The cap closes the turning bell of a small drone motor and joins its magnet ring to the shaft. Heights are from the motor's mounting face.

The steel ring is 27.9 mm outside and 25.2 mm inside, with its top at 12. Fourteen magnets, 4.2 mm wide and 1.3 mm thick, are glued inside it from 5 to 11 and must be evenly spaced. The stator inside is 22 mm across, and its coils reach 12.1. The shaft has a flange, 8.6 mm across with two flats 6.5 mm apart, from 12.5 to 13.5. Above that its seat is 5.52 mm across, up to 16.7, where the propeller's 13.5 mm hub sits.

It turns at 25,000 rpm loaded and up to 39,000 free on a full pack, with 0.12 N m. Tightening the propeller nut tries to turn the shaft in the cap. The coils below need cooling air. We make 8,000 a year and can't pay for metal dies.

Running true at 39,000 rpm decides the process: the seats are turned, then the openings are milled. Aluminium 7075-T6 gives strength for thin ribs and two press fits.

The 5.5 mm bore presses on the shaft by 0.02 mm, and the flange against its inner face holds the cap square. A 6.6 mm slot takes the flange's flats, so nut torque doesn't rest on the press fit.

A 25.24 mm spigot presses into the ring by 0.04 mm. Below it the wall continues for 2 mm as a comb with fourteen gaps, 4.3 mm wide, which space the magnets. The comb's 23.2 mm bore clears the stator by 0.6 mm.

Nine windows open the shoulder for air. The 2 mm ribs between them share the torque at about 1.2 N each (120 N mm / 11.2 mm / 9). Round the hub the inside is hollowed, leaving a 1.2 mm top.

CAD program (build123d, mm):

```python
"""Bell cap."""

from math import cos, hypot, radians, sin
from build123d import *

MOTOR_D = 27.9
MOTOR_H = 16.7
VENT_CORNER_R = 1.1
POLES = 14
MAGNET_W = 4.2
RING_TOP = 12
RING_BORE = 25.2  # the wall carries half a pole's flux at 1.5 T, under the steel's knee
CAP_SPIGOT, CAP_BORE, CAP_INSIDE, CAP_TOP_T, CAP_BEVEL = 1, RING_BORE - 2, 13.5, 1.2, 1.7
SPIGOT_D = RING_BORE + 0.04  # pressed into the flux ring
COMB_H, COMB_GAP = 2, MAGNET_W + 0.1  # the spigot goes on as a comb that spaces the magnets
CAP_GROOVE_W, CAP_GROOVE_CORNER = 6, 1
WINDOWS, WINDOW_Z, WINDOW_IN_R, RIB_W = 9, 12.7, 10.8, 2
FLANGE_T = 1
KEY_W = 6.6
SEAT_MOUTH = 0.2
SEAT_D = 5.5
LEAD_IN = 0.3
UP = (Align.CENTER, Align.CENTER, Align.MIN)


def turned(x, y, angle):
    a = radians(angle)
    return x * cos(a) - y * sin(a), x * sin(a) + y * cos(a)


def outline(corners):
    """A face through corners (x, y) or (x, y, radius)."""
    with BuildSketch(mode=Mode.PRIVATE) as sketch:
        with BuildLine():
            FilletPolyline([c[:2] for c in corners], radius=[c[2] if len(c) > 2 else 0 for c in corners], close=True)
        make_face()
    face = sketch.sketch.face()
    return face if face.normal_at().Z > 0 else -face


def section(corners):
    """The same as (radius, height) corners, stood up for revolving about z."""
    return Plane.XZ * outline(corners)


def between_spokes(r_in, r_out, spoke_w, count, outer_corners):
    """The room between two neighbouring spokes, lying about +x."""
    with BuildSketch(mode=Mode.PRIVATE) as room:
        Circle(r_out)
        Circle(r_in, mode=Mode.SUBTRACT)
        apex, far = spoke_w / 2 / sin(radians(180 / count)), 2 * r_out
        x, y = turned(far, 0, 180 / count)
        Polygon((apex, 0), (apex + x, -y), (apex + x, y), align=None, mode=Mode.INTERSECT)
        fillet([v for v in room.vertices() if abs(v.Y) > 0.1 and (outer_corners or hypot(v.X, v.Y) < r_in + 0.1)], VENT_CORNER_R)
    return room.sketch.face()


def bell_window():
    return between_spokes(WINDOW_IN_R, MOTOR_D / 2 + 3, RIB_W, WINDOWS, False)


r, spigot, bore, low, c = MOTOR_D / 2, SPIGOT_D / 2, SEAT_D / 2, RING_TOP - CAP_SPIGOT - COMB_H, LEAD_IN
hub, far, top = CAP_INSIDE - FLANGE_T, CAP_BORE / 2, MOTOR_H - CAP_TOP_T
profile = [(bore, hub), (far - CAP_GROOVE_W, hub), (far - CAP_GROOVE_W, top, CAP_GROOVE_CORNER), (far, top, CAP_GROOVE_CORNER), (far, low), (spigot - c, low), (spigot, low + c),
           (spigot, RING_TOP), (r, RING_TOP), (r, MOTOR_H - CAP_BEVEL), (r - CAP_BEVEL, MOTOR_H), (bore, MOTOR_H)]
with BuildPart() as cap:
    revolve(section(profile), Axis.Z)
    with BuildSketch(Plane.XY.offset(low)):
        with PolarLocations(far, POLES):
            Rectangle(3, COMB_GAP)
    extrude(amount=COMB_H, mode=Mode.SUBTRACT)
    with BuildSketch(Plane.XY.offset(hub)):
        Rectangle(CAP_BORE - CAP_GROOVE_W, KEY_W)
    extrude(amount=FLANGE_T, mode=Mode.SUBTRACT)
    with Locations((0, 0, CAP_INSIDE)):
        Cone(bore + SEAT_MOUTH, bore, SEAT_MOUTH, align=UP, mode=Mode.SUBTRACT)
    window = bell_window()
    with BuildSketch(Plane.XY.offset(WINDOW_Z)):
        with PolarLocations(0, WINDOWS):
            add(window)
    extrude(amount=MOTOR_H - WINDOW_Z, mode=Mode.SUBTRACT)

result = cap.part
```
